We need an end fitting for a 12 x 21 mm braided hose that tows pipe inspection modules; 120 a year.

Datum is the floor of the steel socket into which it goes, forward positive. The socket is 25 mm across. A gland nut with a 22.3 mm bore clamps the fitting, its end face at +4. A 2 mm pin stands 3.7 mm out of the floor, 10.3 mm off the axis, and sets the angle.

The hose is crimped under a ferrule 20.9 mm long, whose last 1.5 mm, next to the nut's end face, closes to a 12.8 mm bore. Inside, a connector socket 8 x 8 mm with two 1.4 mm leads must be held, and a plug 8 mm across enters 6 mm deep from the floor. A jammed tool pulls with 3,730 N, in seawater.

The fitting is turned from 316 bar, with the pin hole drilled in a jig. A flange 4 mm thick fills the room between nut and floor. The pull brings it against the nut on a ring of 75 mm², so it bears with 50 MPa.

Friction alone shouldn't hold a hose under that pull. The 18 mm insert has five teeth, 12.8 mm at the crest for the 12 mm bore, then a 15 mm shoulder that stops the hose. Behind it a groove, 1.6 wide and 12.6 across, takes the ferrule's lip, so the ferrule locks to steel.

The connector's seat is 8.1 mm across and 14 deep: 8 for the socket and 6 for the plug. Ahead of it the bore narrows to 6 mm for the leads. The weakest section in tension is the 12 mm tooth root over that seat, 62 mm², at 61 MPa. The flange has less to spare, since the nut holds it 6.5 mm outside the middle of the neck's wall. Taken as a ring, it bends with 3,730 x 6.5 / 2π = 3,860 Nmm. Its section beside the pin hole, 6.3 x 4 mm, has a plastic modulus of 25 mm³, so that makes about 150 MPa. Annealed 316 yields at 205 MPa: the edge of the bore may yield a little first, but the flange holds. A 2.1 mm hole through the flange fits the pin.

CAD program (FreeCAD, mm):

```python
"""Hose tail. Ends a hose, and holds its connector socket; its key hole clocks the module behind.

z runs backward here: the floor of the steel socket is at z = 13, and the nut's end face at z = 9.
"""

import FreeCAD as App
import Part
from FreeCAD import Vector

GLUED = 0.1
HOSE_BORE = 12
BARB_L = 18
BARB_ROOT = 12
BARB_CREST = 12.8
BARB_TEETH = 5
BARB_PITCH = 3.5
LOCK_D = 15
LOCK_T = 1.4
LOCK_ROOT = 12.6
LOCK_GROOVE = 1.6
BUS_HOLE = 6
BUS_D = 8
BUS_NOSE = 6
BUS_SOCKET = 8
HOSE_TIP = -12  # the insert's tip, where the ferrule begins
TAIL_D = 25
TAIL_T = 4
KEY_AT = 10.3
DOWEL_HOLE = 2.1
FITTING_L = BARB_L + LOCK_T + LOCK_GROOVE
FLANGE_Z = HOSE_TIP + FITTING_L
PLUG_Z = FLANGE_Z + TAIL_T


def corners(profile):
    """A profile of (diameter, z) or (diameter, z, chamfer) as plain corners in the XZ plane."""
    plain, out = [Vector(p[0] / 2, 0, p[1]) for p in profile], []
    for k, (given, here) in enumerate(zip(profile, plain)):
        near = (plain[k - 1], plain[(k + 1) % len(plain)])
        out += [here + (n - here).normalize() * given[2] for n in near] if len(given) > 2 else [here]
    return out


def half_section(profile):
    """The face that is revolved about z."""
    points = corners(profile)
    return Part.Face(Part.makePolygon(points + points[:1]))


def fitting(tip, way):
    """A hose insert from the mouth of its bore backward: teeth, the shoulder that stops the hose, and the groove for the ferrule's lip."""
    tooth = [(BARB_CREST, -1.1), (BARB_CREST, -0.8), (BARB_ROOT, -0.3), (BARB_ROOT, 0)]
    teeth = [(d, z + (k + 1) * BARB_PITCH) for k in range(BARB_TEETH) for d, z in tooth][:-1]
    lock = [(BARB_ROOT, BARB_L), (LOCK_D, BARB_L), (LOCK_D, BARB_L + LOCK_T), (LOCK_ROOT, BARB_L + LOCK_T), (LOCK_ROOT, FITTING_L)]
    return [(BUS_HOLE, tip, 0.5), (HOSE_BORE - 0.4, tip), *[(d, tip + way * z) for d, z in teeth + lock]]


def socket_bore(face):
    """From the face that a bus plug meets, forward to the shoulder of its socket."""
    shoulder = face - BUS_NOSE - BUS_SOCKET
    return [(BUS_D + GLUED, face, 0.5), (BUS_D + GLUED, shoulder), (BUS_HOLE, shoulder)]


HOSE_TAIL = [*fitting(HOSE_TIP, 1), (TAIL_D - 0.05, FLANGE_Z, 0.3), (TAIL_D - 0.05, PLUG_Z, 0.5), *socket_bore(PLUG_Z)]

tail = half_section(HOSE_TAIL).revolve(Vector(0, 0, 0), Vector(0, 0, 1), 360)
tail = tail.cut(Part.makeCylinder(DOWEL_HOLE / 2, TAIL_T, Vector(-KEY_AT, 0, FLANGE_Z)))

result = tail
Part.show(result)
```
